Design the stem that meters water in a carbide lamp, about ten drops a minute under 40 to 82 mm of water, and shuts it off completely. Heights are from the edge of its seat, a 1.5 mm bore: a fixed M4 x 0.5 internal thread runs from 3.5 to 10.7 mm, with a 5 mm bore open to the tank above it; a guide of 4.2 mm bore holds a 2.5 x 1 mm O-ring centred at 85.5 mm when shut; and a knob with a 3.9 mm blind hole, 4.5 mm deep, is pressed on with the hole's floor at 101 mm. A spring lifts the knob with 8 N, all the water must get past the thread, and 50,000 stems are made a year.

The stem is turned from 4 mm C360 bar, so most of its 103 mm length stays at stock size. A plain end of that size would have 0.1 mm interference in the knob. That is too much: a plain press fit of this size in brass yields past about 0.01 mm, so the end would gall and jam. I therefore turn the top 4.5 mm to 3.85 mm and roll a straight knurl of 40 teeth on it, 4.0 mm over the crests, which bites 0.05 mm a side into the 3.9 mm hole. The knurl stops 0.5 mm short at both ends: the plain tip leads the knob on straight, and the plain neck keeps the knurling wheel off the shoulder. The O-ring goes on before the knob, over a thin sleeve, as the crests could cut it.

The drip decides the tip. A cone of 10 degrees a side opens 0.5 x tan 10 = 0.09 mm a turn, so a small movement of the hand makes a small change. The price is travel: the cone reaches 2 mm into the seat's bore and clears it only after four turns.

The thread runs from 4.5 to 12.5 mm. It would block the water, so I mill a flat 1 mm deep along one side, up to 13.5 mm, where it opens into the 5 mm bore. At the seat the cone's radius is 0.75 mm and the flat lies 1 mm off the axis, so the sealing line stays whole.

The O-ring's groove is 2.55 mm in diameter and 1.3 mm wide, which leaves the 1 mm cord room to spread.

The model, in FreeCAD:

```python
"""Needle. The edge of the seat is at z = 52, so z here is the brief's height plus 52 mm."""

from math import radians, tan
import FreeCAD as App
import Part
from FreeCAD import Vector

SEAT_D = 1.5
SEAT_Z = 52
NEEDLE_D = 4
NEEDLE_THREAD_Z = 56.5
NEEDLE_TOP = 153
KNOB_Z = 148.5
KNURL_BLANK_D, KNURL_D, KNURL_TEETH, KNURL_TOOTH = 3.85, 4, 40, 0.2
KNURL_END = 0.5  # left plain above and below the knurl
TAPER = tan(radians(10))
WAY_TOP, WAY_DEPTH = 65.5, 1
NEEDLE = [*[(SEAT_D / 2 + TAPER * up, SEAT_Z + up) for up in (-2, 4)], (NEEDLE_D / 2, NEEDLE_THREAD_Z),
          (NEEDLE_D / 2, KNOB_Z), (KNURL_BLANK_D / 2, KNOB_Z), (KNURL_BLANK_D / 2, NEEDLE_TOP)]
ORING_Z = 137.5
ORING_SEAT_D = 2.55
ORING_SEAT_W = 1.3

profile = [(0, NEEDLE[0][1]), *NEEDLE, (0, NEEDLE[-1][1]), (0, NEEDLE[0][1])]
needle = Part.Face(Part.makePolygon([Vector(r, 0, z) for r, z in profile])).revolve(
    Vector(0, 0, 0), Vector(0, 0, 1), 360
)

oring_seat_base = Vector(0, 0, ORING_Z - ORING_SEAT_W / 2)
oring_seat = Part.makeCylinder(NEEDLE_D, ORING_SEAT_W, oring_seat_base).cut(
    Part.makeCylinder(ORING_SEAT_D / 2, ORING_SEAT_W, oring_seat_base)
)

# the water's way past the thread
way = Part.makeBox(
    2 * NEEDLE_D, NEEDLE_D, WAY_TOP - SEAT_Z,
    Vector(-NEEDLE_D, NEEDLE_D / 2 - WAY_DEPTH, SEAT_Z),
)

# straight rolled knurl for the knob; only its crests are drawn, not the grooves between them
tooth_r = (KNURL_D - KNURL_TOOTH) / 2
corners = [(KNURL_TOOTH / 2, 0), (0, KNURL_TOOTH / 2), (-KNURL_TOOTH / 2, 0), (0, -KNURL_TOOTH / 2),
           (KNURL_TOOTH / 2, 0)]
tooth = Part.Face(
    Part.makePolygon([Vector(tooth_r + x, y, KNOB_Z + KNURL_END) for x, y in corners])
).extrude(Vector(0, 0, NEEDLE_TOP - KNOB_Z - 2 * KNURL_END))
knurl = [
    tooth.rotated(Vector(0, 0, 0), Vector(0, 0, 1), 360 / KNURL_TEETH * i)
    for i in range(KNURL_TEETH)
]

result = needle.cut(oring_seat).cut(way).multiFuse(knurl)
Part.show(result)
```
